Close the open ends of the beams that carry our flying saws. Each beam is a 152 mm square steel tube, 6 mm wall, 12 mm outer corner radii, cut square. Its end stands over a walkway at head height, from 1609 to 1761 mm above the floor.

The closure keeps dust from packing inside the tube and takes away the sharp edge. It carries nothing beyond a knock from a passing load. It should not stick out past the tube's sides, where covers and cables lie. The tube has screw holes along its length, so air can get out while the beam is built. It never has to come off. Twelve a year.

It never comes off, so I weld it on; a plastic plug could be knocked out over a walkway. The plate lies on the tube's end rather than inside it, which needs no fit to the bore.

It is 150 mm square, 1 mm short of the tube on every side. The weld runs in that step and stays within the tube's outline. The 11 mm corners keep the step even round the tube's 12 mm radii.

At 3 mm it stands up to knocks and still welds easily to the 6 mm wall. It needs no vent, as the tube's own holes let the air out. Laser-cut from S235 and painted with the beam.

CAD program (build123d, mm):

```python
"""Saw beam cap."""

from build123d import *

CAP_T = 3
SAW_BEAM = (152, 6)
UP = (0, 0, 1)


def rect(x0, y0, x1, y1):
    return [(x0, y0), (x1, y0), (x1, y1), (x0, y1)]


def centred(w, h):
    return rect(-w / 2, -h / 2, w / 2, h / 2)


def blank(corners, thick, radius=0, z=0, mode=Mode.ADD):
    """An outline, extruded upward from z."""
    with BuildSketch(Plane.XY.offset(z)) as outline:
        with BuildLine():
            Polyline(corners, close=True)
        make_face()
        if radius:
            fillet(outline.vertices(), radius)
    extrude(outline.sketch, thick, dir=UP, mode=mode)


def tube_cap(w, h, wall):
    with BuildPart() as cap:
        blank(centred(w - 2, h - 2), CAP_T, 2 * wall - 1)
    return cap.part


result = tube_cap(SAW_BEAM[0], *SAW_BEAM)
```
